- Carries the spacing adjusters for the first two syringe holders on a four-needle glue head.
- Datum: middle of the bar's back edge at its left end; x to the right along the bar, y rearward, z up.
- The bar is 64 high and 8 thick (y -8 to 0). Along the middle of its front runs a dovetail, 36 high at its root and 5 deep (y -13 to -8). It has M4 threads in its end at y -6, z -10 and 6, where the dovetail backs them.
- Two adjusting screws, M5 x 0.5, push to the right at y -19, z 12 and -6. Their thimbles are 10 across.
- An M3 rod at y -19, z 3 runs to the right. Springs on it press both holders back with up to 13 N each.
- The first holder may come within 1 mm of x 0, so nothing may stand out there but the screws and rod.
- 300 a year.

The piece turns a corner: it bolts to the bar's end and offers three threads 19 mm ahead of the bar's back. A block of 8 x 24 x 64 mm does this, milled from 6061-T6. Its height matches the bar.

The two M5 x 0.5 threads go right through. In 8 mm they have 16 turns, and one turn of a thimble moves a holder by 0.5 mm. The adjusters are 18 mm apart, so their thimbles clear each other by 8 mm.

The rod's thread lies midway between them, on the same upright line. The rod's pull, 26 N at most, and the adjusters' push therefore balance within the plate and hardly load the bar joint. That thread is blind, which keeps glue off the rod's end.

Two M4 screws hold the plate. Their heads sink into counterbores 4.2 mm deep, clear of the operator's fingers.

CAD program (build123d, mm):

```python
"""Bar end."""

from collections import namedtuple
from build123d import *

BAR_L = 212
BAR_H = 64
BAR_T = 8
BAR_SCREWS_X = (-45, -15, 15, 45)
BAR_STOP_IN = 4
DOVETAIL_DEEP = 5
END_T, END_D, END_SCREWS_Z = 8, 24, (-10, 6)
PITCH_ADJUSTERS_Y, PITCH_ADJUSTERS_Z = -19, (12, -6)
RETURN_Z = 3
RETURN_ROD_IN = 4.5
LEFT = (-1, 0, 0)
RIGHT = (1, 0, 0)
REAR = (0, 1, 0)
CUT = Mode.SUBTRACT
COARSE = {3: 0.5, 4: 0.7, 5: 0.8, 6: 1}
CLEARANCE = {3: 3.4, 4: 4.5, 5: 5.5, 6: 6.6}
COUNTERBORE = {3: 6, 4: 8, 5: 9.5, 6: 11}
Holes = namedtuple("Holes", "at along d depth through thread pitch thread_depth head head_depth sink fit", defaults=(True, 0, 0, 0, 0, 0, 0, False))


def counterbored(size, at, along, depth, head_depth):
    return Holes(at, along, CLEARANCE[size], depth, head=COUNTERBORE[size], head_depth=head_depth)


def tapped(size, at, along, depth, through=False, pitch=None):
    """A blind one is drilled three pitches deeper than its thread."""
    pitch = pitch or COARSE[size]
    return Holes(at, along, size - pitch, depth if through else depth + 3 * pitch, through, size, pitch, depth)


def block(x, y, z, mode=Mode.ADD):
    """A box between three pairs of limits."""
    with Locations((sum(x) / 2, sum(y) / 2, sum(z) / 2)):
        Box(abs(x[1] - x[0]), abs(y[1] - y[0]), abs(z[1] - z[0]), mode=mode)


def rods(d, at, along, length, mode=Mode.ADD):
    """Cylinders that start at the given points."""
    with Locations(*[Plane(p, z_dir=along).location for p in at]):
        Cylinder(d / 2, length, align=(Align.CENTER, Align.CENTER, Align.MIN), mode=mode)


def drill(table):
    for h in table:
        rods(h.d, h.at, h.along, h.depth, CUT)
        if h.thread:
            rods(h.thread, h.at, h.along, h.thread_depth, CUT)
        if h.head:
            rods(h.head, h.at, h.along, h.head_depth, CUT)
        if h.sink:
            with Locations(*[Plane(p, z_dir=h.along).location for p in h.at]):
                Cone(h.sink / 2, 0, h.sink / 2, align=(Align.CENTER, Align.CENTER, Align.MIN), mode=CUT)


def span(size, middle=0):
    return middle - size / 2, middle + size / 2


BAR_FRONT = -BAR_T - DOVETAIL_DEEP
HEAD_BAR_HOLES = [counterbored(4, [(x, BAR_FRONT, 0) for x in BAR_SCREWS_X], REAR, -BAR_FRONT, 4.5), tapped(4, [(-BAR_L / 2, -6, z) for z in END_SCREWS_Z], RIGHT, 10),
                  tapped(3, [(BAR_L / 2 - BAR_STOP_IN, BAR_FRONT, 0)], REAR, 9)]
BAR_END_HOLES = [counterbored(4, [(-END_T, y, z) for _, y, z in HEAD_BAR_HOLES[1].at], RIGHT, END_T, 4.2),
                 tapped(5, [(-END_T, PITCH_ADJUSTERS_Y, z) for z in PITCH_ADJUSTERS_Z], RIGHT, END_T, True, 0.5),
                 tapped(3, [(0, PITCH_ADJUSTERS_Y, RETURN_Z)], LEFT, RETURN_ROD_IN + 0.8)]

with BuildPart() as end:
    block((-END_T, 0), (-END_D, 0), span(BAR_H))
    drill(BAR_END_HOLES)

result = end.part
```
